- Carries the tool's roll drive and tilts in a fork at the end of a welding robot. 12 a year.
- Datum: the tilt axis. The roll drive's mounting face is 132 mm ahead and square to the roll axis.
- Fork: 100 mm between its cheeks.
- Tilt drive on one side: output 60 mm across, face 44 mm from the middle, six M4 threads on a 46 mm circle, one 4 mm dowel. Its fixed case, 76 mm across, reaches in to 48 mm from the middle.
- Other side: a fixed pin in a 45 × 58 × 7 bearing.
- Roll drive, back from its face: reducer pilot 74 × 15 mm with eight M4 screws on 84 mm; stator 70 mm, from 18 to 44 mm; bearing 42 mm, from 49 to 56 mm; brake and encoder 62 mm, from 60 to 92 mm.
- Three M3 screws on a 53 mm circle run from a cable mouth behind the encoder, through encoder, brake and housing, into a retainer ring in front of the bearing. A 6 mm hole on the same circle passes the drive's leads back to a socket in the lid.
- Lid: 100 mm behind the roll drive's face, on four M5 screws, 36 mm apart along the tilt axis and 78 mm across it.
- A 16 mm torch cable and a 9 mm lead cross the tilt axis and enter the roll drive from behind.
- Tilt torque: 74 N m at peak.

The cables must cross the tilt axis, so nothing solid can lie on its middle. The housing is a 94 mm square block ahead of the axis, with two 12 mm ears reaching back and 70 mm open between them.

The bores need to be true to each other, and a dozen a year don't justify a pattern. It is milled from 6061-T6 in four set-ups. Reducer, stator and bearing seats are stepped from the front. A 66 mm bore from behind takes brake and encoder.

One ear has a 3 mm deep pilot for the tilt drive and 9 mm left under its screws. They are driven from inside, through the 55 mm hole in the other ear, before the pin goes in.

At 94 mm the block has 3 mm to each cheek, and 1 mm to the tilt drive's case. Bevels of 24 mm bring the ears' swing from 62 to 50 mm radius.

The model, in FreeCAD:

```python
"""Wrist housing."""

import math

import FreeCAD as App
import Part
from FreeCAD import Vector

RING_TIGHT = 0.012
LEAD_IN = 0.5
PITCH = {4: 0.7, 5: 0.8}
TAP_DRILL = {4: 3.3, 5: 4.2}
CLEARANCE = {3: 3.4, 4: 4.5}
J5_GEAR = dict(flange=8, length=26, out_d=60, out=(46, 6, 4))  # case, out: (circle, count, thread)
J6_GEAR = dict(pilot=74, spigot=15, case=(84, 8, 4))
RECESS = 3  # every link is piloted this deep on its reducer's output
J6_DRIVE = dict(stator=70, bearing_d=42, brake=62, length=100)
STATOR_Z = (-44, -18)
BEARING_Z = (-56, -49)
BRAKE_Z = (-80, -60)
RETAINER_NIP = 0.1
FORK_W = 124
WRIST_W, WRIST_CORNER, WRIST_X = 94, 10, 132
EAR_L = 40
EAR_T = 12
EAR_BEVEL = 24
TRUNNION_BEARING_D = 58
TRUNNION_BEARING_W = 7
X, Y, Z = Vector(1, 0, 0), Vector(0, 1, 0), Vector(0, 0, 1)
BOTH = (-1, 1)
PLAIN = True


def frame(origin, z, x):
    return App.Placement(Vector(*origin), App.Rotation(x, z.cross(x), z, "ZXY"))


def polar(radius, degrees):
    return radius * math.cos(math.radians(degrees)), radius * math.sin(math.radians(degrees))


def circle_of(pcd, count, z=0, start=None):
    start = 180 / count if start is None else start
    return [Vector(*polar(pcd / 2, start + 360 * k / count), z) for k in range(count)]


def grid(xs, ys, z=0):
    return [Vector(x, y, z) for x in xs for y in ys]


def either(half, middle=0):
    return middle - half, middle + half


def blind(screw, depth):
    """The tap drill and the thread of a blind hole, as (diameter, depth)."""
    return [(TAP_DRILL[screw], depth + 3 * PITCH[screw]), (screw, depth)]


def drill(shape, place, points, cuts, way=-Z):
    """Drills cuts of (diameter, depth) at points of a place."""
    for p in points:
        for d, depth in cuts:
            shape = shape.cut(Part.makeCylinder(d / 2, depth, place.multVec(p), place.Rotation.multVec(way)))
    return shape


def bore(shape, place, steps):
    """A stepped bore below the xy plane of its place: steps of (diameter, depth), the widest first. One marked PLAIN is only a clearance, and has no lead-in."""
    way, top = place.Rotation.multVec(-Z), 0
    for d, depth, *plain in steps:
        shape = shape.cut(Part.makeCylinder(d / 2, depth, place.Base, way))
        if not plain:
            shape = shape.cut(Part.makeCone(d / 2 + LEAD_IN, d / 2, LEAD_IN, place.Base + way * top, way))
        top = depth
    return shape


J6_SEAT = frame((WRIST_X, 0, 0), X, Y)
J6_BACK = J6_SEAT * App.Placement(Vector(0, 0, -J6_DRIVE["length"]), App.Rotation(X, 180))
J5_IN_WRIST = frame((0, FORK_W / 2 + J5_GEAR["flange"], 0), -Y, X)
WRIST_BACK, EAR_GAP = WRIST_X - J6_DRIVE["length"], WRIST_W - 2 * EAR_T

half = WRIST_W / 2
housing = Part.makeBox(WRIST_X + EAR_L, WRIST_W, WRIST_W, Vector(-EAR_L, -half, -half))
housing = housing.makeFillet(WRIST_CORNER, [e for e in housing.Edges if e.Length > WRIST_W + 1])
housing = housing.cut(Part.makeBox(WRIST_BACK + EAR_L + 1, EAR_GAP, 2 * WRIST_W, Vector(-EAR_L - 1, -EAR_GAP / 2, -WRIST_W)))
for side in BOTH:
    corners = [(-EAR_L - 1, side * (half - EAR_BEVEL - 1)), (EAR_BEVEL - EAR_L + 1, side * (half + 1)), (-EAR_L - 1, side * (half + 1))]
    bevel = Part.Face(Part.makePolygon([Vector(x, -WRIST_W, z) for x, z in corners + corners[:1]]))
    housing = housing.cut(bevel.extrude(Y * (2 * WRIST_W)))

# Reducer, stator and bearing seats from the front; the room for brake and encoder from behind.
housing = bore(housing, J6_SEAT, [
    (J6_GEAR["pilot"], J6_GEAR["spigot"] + 1),
    (J6_DRIVE["stator"], -STATOR_Z[0]),
    (J6_DRIVE["stator"] - 4, RETAINER_NIP - BEARING_Z[1], PLAIN),
    (J6_DRIVE["bearing_d"] - RING_TIGHT, -BEARING_Z[0]),
    (J6_DRIVE["bearing_d"] - 3, -BRAKE_Z[1], PLAIN),
])
housing = bore(housing, J6_BACK, [(J6_DRIVE["brake"] + 4, J6_DRIVE["length"] + BRAKE_Z[1], PLAIN)])
housing = bore(housing, frame((0, half, 0), Y, X), [(J5_GEAR["out_d"], RECESS)])
housing = bore(housing, frame((0, -half, 0), -Y, X), [
    (TRUNNION_BEARING_D - RING_TIGHT, TRUNNION_BEARING_W),
    (TRUNNION_BEARING_D - 3, EAR_T + 1, PLAIN),
])

pcd, count, screw = J6_GEAR["case"]
housing = drill(housing, J6_SEAT, circle_of(pcd, count), blind(screw, 2.25 * screw + 1))
housing = drill(housing, J6_BACK, grid(either(18), either(39)), blind(5, 14))

# The three screws that draw mouth, encoder and brake against the bearing's retainer, and the way for the tails.
brake_circle = J6_DRIVE["brake"] - 9
stack = BEARING_Z[1] - BRAKE_Z[1]
housing = drill(housing, J6_SEAT, circle_of(brake_circle, 3, BRAKE_Z[1], 0), [(CLEARANCE[3], stack)], Z)
housing = drill(housing, J6_SEAT, [Vector(-brake_circle / 2, 0, BRAKE_Z[1])], [(6, stack)], Z)

# The screws and the dowel of the J5 reducer's output.
pcd, count, screw = J5_GEAR["out"]
thickness = EAR_T - RECESS
housing = drill(housing, J5_IN_WRIST, circle_of(pcd, count, J5_GEAR["length"] + thickness), [(CLEARANCE[screw], thickness)])
dowel_d, dowel_length = 4, 8
housing = drill(housing, J5_IN_WRIST, [Vector(pcd / 2, 0, J5_GEAR["length"])], [(dowel_d, dowel_length / 2 + 1)], Z)

result = housing.removeSplitter()
Part.show(result)
```
